Two upright cheeks, 38 mm apart, hold the rollers that lead a 15 mm supply cable out under a rail cart. You're designing the cheek; one shape should do for both.

Datum: midway between the two roller axes, at their height. The axes are 390 mm apart along the cart, each a fixed 16 mm pin; the rollers are 250 mm across and 36 mm wide. The deck's underside is 293 mm above the datum. A 160 mm deep channel hangs under the deck from 154 to 74 mm ahead of the datum, its open side facing back toward the datum. The cable pulls with up to 122 N, and a 50 mm ball near its end must stop against the cheeks if the end is let go; wound in, the end hangs on a hook behind them. Dusty hall, 120 a year.

The load is small. Even with the cable doubled back round a roller, a pin puts about 122 N on each cheek, 1 MPa in an 8 mm plate. What matters is holding both pins in line from a deck 293 mm above. One flat S235 plate, laser-cut, carries both 16.3 mm holes, so their 390 mm spacing comes from the cut and not from welding.

The top edge is welded to the deck over 259 mm. A step at 133 mm height passes under the channel and is welded there too, which steadies the forward end. The upright edge stays 40 mm behind the channel's open side, so a torch gets in. Round the pins, 30 mm from hole centre to edge is ample. The lower corners are rounded to 30 mm.

The part in CadQuery (millimetres):

```python
"""Guide cheek. Its top is welded to the deck, and its step under the cross member."""

import cadquery as cq

DECK_TOP = 500
PLATE = 12
LIGHT = 8
UNDER = DECK_TOP - PLATE
BAY = 494  # pitch of the cross members
CROSS_Y = [BAY * (k + 0.5) for k in range(3)]
CHANNEL_H, CHANNEL_W = 160, 80
ROLLER_PLAY = 0.3
GUIDE_Y = 895
GUIDE_Z = 195
GUIDE_SPAN = 390  # the cable runs straight for over 20 diameters between its opposite bends, DIN VDE 0298-3
PIN_D = 16
CHEEK_EYE_R, CHEEK_GAP = 30, 40  # the gap lets the torch in behind the cross member

top, half, r = UNDER - GUIDE_Z, GUIDE_SPAN / 2 + CHEEK_EYE_R, CHEEK_EYE_R
step, member = top - CHANNEL_H, CROSS_Y[1] - GUIDE_Y
neck = member + CHANNEL_W + CHEEK_GAP

result = (
    cq.Workplane("XY")
    .polyline([(-half, r), (-half, -r), (half, -r), (half, top), (neck, top), (neck, step), (member, step)])
    .close()
    .extrude(LIGHT / 2, both=True)
    .edges("|Z and (<X or <Y)")
    .fillet(r)
    .edges(cq.selectors.NearestToPointSelector((neck, step, 0)))
    .fillet(r)
    .faces(">Z")
    .workplane(origin=(0, 0, 0))
    .rarray(GUIDE_SPAN, 1, 2, 1)
    .hole(PIN_D + ROLLER_PLAY)
)
```
